A robot leg's thigh is built on the far end of a drive case. This part caps that end and carries the fork that leads to the knee. All sizes are from the drive's output axis and mid-plane, in mm.

- Case: lug faces at ±16. M2 nuts sit in the end lugs, 36 from the axis and ±8 across. These lugs reach 38.5 from the axis, and lie from 10.5 to 16 off the mid-plane.
- A raised face, 3 proud on both sides, ends at 32.5.
- The fork's flat back lies 42 from the axis. Four M2 screws come through it on a 16 × 16 square, and nothing can be held behind them once the case is in place.
- Load: 1.4 N m about the output axis when the leg is blocked.
- 1,800 a year, for dry rooms.

The cap is a short U of 1.9 mm 5052-H32, 24 mm wide. It is 32.3 mm inside, so that it slides over the 32 mm case. Its arms are 9.2 mm long and stop 0.3 mm short of the raised face.

Since nobody can hold a nut behind the fork, four M2 nuts are clinched into the back first. They end 38.7 mm from the axis and so clear the end lugs by 0.2 mm.

The lug holes are the awkward feature. They lie 6 mm from the back's outer face, and the bend takes up the first 3.8 mm, which leaves about 1 mm from bend to hole edge. Cut flat, they would be pulled oval, so they are drilled in a jig after bending.

A blocked leg loads each of the four lug screws with 1.4 N m / (16 mm × 2) = 44 N.

The model, in CadQuery:

```python
"""Femur base. Origin in the middle of the back's outer face, 42 from the drive's output axis; x runs toward that axis, and z = 0 is the drive's mid-plane."""

import cadquery as cq

PLATE_T = BRACKET_T = BEND_R = 1.9  # stock gauge
M2_CLEAR = 2.3
CLINCH_HOLE = 3.45
LUG_Z = 16
BOSS_END = 32.5
END_LUG_X, END_LUG_Y = 36, 8
BRACKET_W = 24
FORK_X = 42  # output axis to the fork's back
BASE_PLAY = 0.3  # lets the bent base slide over the servo
BASE_L = FORK_X - BOSS_END - BASE_PLAY
BACK_PITCH = 16  # screws that join two brackets back to back
BASE_NUTS = [(sy * BACK_PITCH / 2, sz * BACK_PITCH / 2) for sy in (1, -1) for sz in (1, -1)]


def channel(inside, length):
    """Section of a bent U, seen along its bends."""
    inner = inside / 2
    outer = inner + BRACKET_T
    bend_x, bend_z = BRACKET_T + BEND_R, inner - BEND_R
    return (
        cq.Workplane("XZ")
        .moveTo(length, outer)
        .lineTo(bend_x, outer)
        .tangentArcPoint((0, bend_z), relative=False)
        .lineTo(0, -bend_z)
        .tangentArcPoint((bend_x, -outer), relative=False)
        .lineTo(length, -outer)
        .lineTo(length, -inner)
        .lineTo(bend_x, -inner)
        .tangentArcPoint((BRACKET_T, -bend_z), relative=False)
        .lineTo(BRACKET_T, bend_z)
        .tangentArcPoint((bend_x, inner), relative=False)
        .lineTo(length, inner)
        .close()
    )


section = channel(2 * LUG_Z + BASE_PLAY, BASE_L)
base = (
    section.extrude(BRACKET_W / 2, both=True)
    .edges("|Z and >X")
    .fillet(2)
    .faces(">Z")
    .workplane(origin=(0, 0, 0))
    .pushPoints([(FORK_X - END_LUG_X, END_LUG_Y), (FORK_X - END_LUG_X, -END_LUG_Y)])  # AX-12A end lugs
    .hole(M2_CLEAR)
    .faces("<X")
    .workplane(origin=(0, 0, 0))
    .pushPoints(BASE_NUTS)
    .hole(CLINCH_HOLE, BRACKET_T)
)

result = base
```
